The carrying handle of a 6 kg battery is a hollow U-shaped moulding, 26 mm high with 2 mm walls. Its grip opening, 98 mm wide and 23.5 mm deep from the pack's face, cuts into the hollow. A part must close the hollow round that opening, so that fingers find a smooth surface and rain stays out. It must also carry a small circuit board, 1.2 mm thick, whose underside lies 30.6 mm from the pack's face and which has holes 24 mm to each side of the middle. The material must not feed a fire. 300 a year.

I make a second U that follows the grip opening and slips between the handle's walls. It is 2 mm thick and about 21.7 mm high, which leaves 0.15 mm on each side for sealant. Its sides taper like the handle's own hollow.

Fingers press on it with the pack's weight. Taking 59 N over 80 x 20 mm, and the edges held by the sealant, the wall bends across 22 mm with about 3 MPa, so 2 mm is ample.

Two bosses, 5 mm across, rise 5.1 mm from the back and meet the board's underside. They are cored for 2.2 mm tapping screws, which also draw liner and handle together.

Injection moulding gives the bosses and the smooth face in one step. Flame-retardant PC-ABS is tough enough for a dropped pack.

CAD program (FreeCAD, mm):

```python
"""Handle liner."""

import FreeCAD as App
import Part
from FreeCAD import Vector
from math import radians, tan

PILOT = {2.2: 1.7, 2.9: 2.3}  # tapping screws
WALL = 2
HANDLE_HALF = 66
HANDLE_DEEP = 37.5
HANDLE_H = 26
GRIP_HALF, GRIP_DEEP, GRIP_R = 49, 23.5, 9
GAUGE_SCREW_X = 24
GAUGE_SIZE = (58, 20, 1.2)
GAUGE_BACK = 5.7
Z = Vector(0, 0, 1)
SIDES = (-1, 1)


def cone(at, way, d, height, draft):
    """A drafted boss or cored hole, d across at its root."""
    return Part.makeCone(d / 2, d / 2 - height * tan(radians(draft)), height, Vector(*at), way)


def prism(points, way):
    """A closed polygon extruded along way."""
    return Part.Face(Part.makePolygon(points + points[:1])).extrude(way)


def both_sides(half):
    """A closed outline from its half at positive u."""
    return half + [(-u, v) for u, v in reversed(half) if u]


def arch(half, deep, radius, start=0, lean=1):
    """A U in the handle's plan, open toward the pack."""
    points = both_sides([(half, start), (half - (deep - start) * tan(radians(lean)), deep)])
    shape = prism([Vector(x, -HANDLE_H, z) for x, z in points], Vector(0, 2 * HANDLE_H, 0))
    corners = [e for e in shape.Edges if e.CenterOfMass.z > deep - 0.01 and e.BoundBox.YLength > HANDLE_H]
    return shape.makeFillet(radius, corners)


GAUGE_Z = HANDLE_DEEP - GAUGE_BACK - GAUGE_SIZE[2]
GAUGE_SCREWS = [(s * GAUGE_SCREW_X, 0) for s in SIDES]


def make_handle_liner():
    high = HANDLE_H / 2 - WALL - 0.15
    liner = arch(GRIP_HALF + WALL, GRIP_DEEP + WALL, GRIP_R + WALL, -1, 3)
    liner = liner.cut(arch(GRIP_HALF, GRIP_DEEP, GRIP_R, -1, 3))
    points = both_sides([(high + 0.3, 0), (high - 0.3, HANDLE_DEEP)])
    liner = liner.common(prism([Vector(-HANDLE_HALF, y, z) for y, z in points], Vector(2 * HANDLE_HALF, 0, 0)))
    for at in GAUGE_SCREWS:
        liner = liner.fuse(cone((*at, GRIP_DEEP + WALL), Z, 5, GAUGE_Z - GRIP_DEEP - WALL, 1))
        liner = liner.cut(cone((*at, GAUGE_Z), -Z, PILOT[2.2] + 0.05, 5.5, 0.5))
    return liner.removeSplitter()


result = make_handle_liner()
Part.show(result)
```
